In a toy robot's hips, one cross shaft carries the upper eyes of both leg links, which swing 12° each way. From the shaft's middle, a two-part plastic block clamps it in 4.96 mm bores through its 1.6 mm end walls, whose outer faces lie 23.4 mm to each side. A 1.3 mm rib at the middle, with a 4.2 mm hole split between the block's halves, must keep it from sliding. The links' eyes have 5.1 mm bores and span 36.7 to 45.3 mm from the middle; the thighs' walls, 25 to 27 mm out, stop against the shaft; free room ends at 54 mm. An eye may carry 7 N, and it is pushed on blind during assembly. The joint is greased and stays indoors. Make 100,000 a year.

The eye's load acts 17.6 mm outside the clamp. A 5 mm steel shaft then sees 7 x 17.6 / 12.3 = 10 MPa there. With both eyes loaded, the 4 mm groove in the middle carries the same moment, which gives 123 / 6.3 = 20 MPa, so a soft heading steel is ample. The 5 mm diameter is pinched 0.04 mm by the block and leaves 0.1 mm of play in the eyes.

At 100 mm long, the shaft passes each eye by 4.7 mm, so its pointed end never lies in the bearing, and it stays 4 mm inside the free room. Both ends have a 0.6 mm chamfer that finds the eye when the leg is slid on unseen.

A groove 4 mm across and 1.7 mm wide takes the block's rib with 0.4 mm to spare, and holds the shaft endways without a clip. The blank is cut and headed from wire and the groove is rolled, which wastes no chips at this volume. Zinc plating keeps it from rusting on the shelf.

The model, in CadQuery:

```python
"""Link shaft. A rib of the hip block lies in its groove"""

import cadquery as cq

RIB = 1.3
SHAFT_D = 5
SHAFT_POINT = 0.6
LINK_SHAFT_L = 100
GROOVE_D = 4
LINK_GROOVES = ((0, RIB + 0.4),)
long = LINK_SHAFT_L
grooves = LINK_GROOVES

shaft = (
    cq.Workplane("XY")
    .circle(SHAFT_D / 2)
    .extrude(long / 2, both=True)
    .faces("<Z or >Z")
    .edges()
    .chamfer(SHAFT_POINT)
)
for middle, wide in grooves:
    groove = (
        cq.Workplane("XZ")
        .center(0, middle)
        .moveTo(SHAFT_D / 2, 0)
        .rect(SHAFT_D - GROOVE_D, wide)
        .revolve(360, (0, 0), (0, 1))
    )
    shaft = shaft.cut(groove)

result = shaft
```
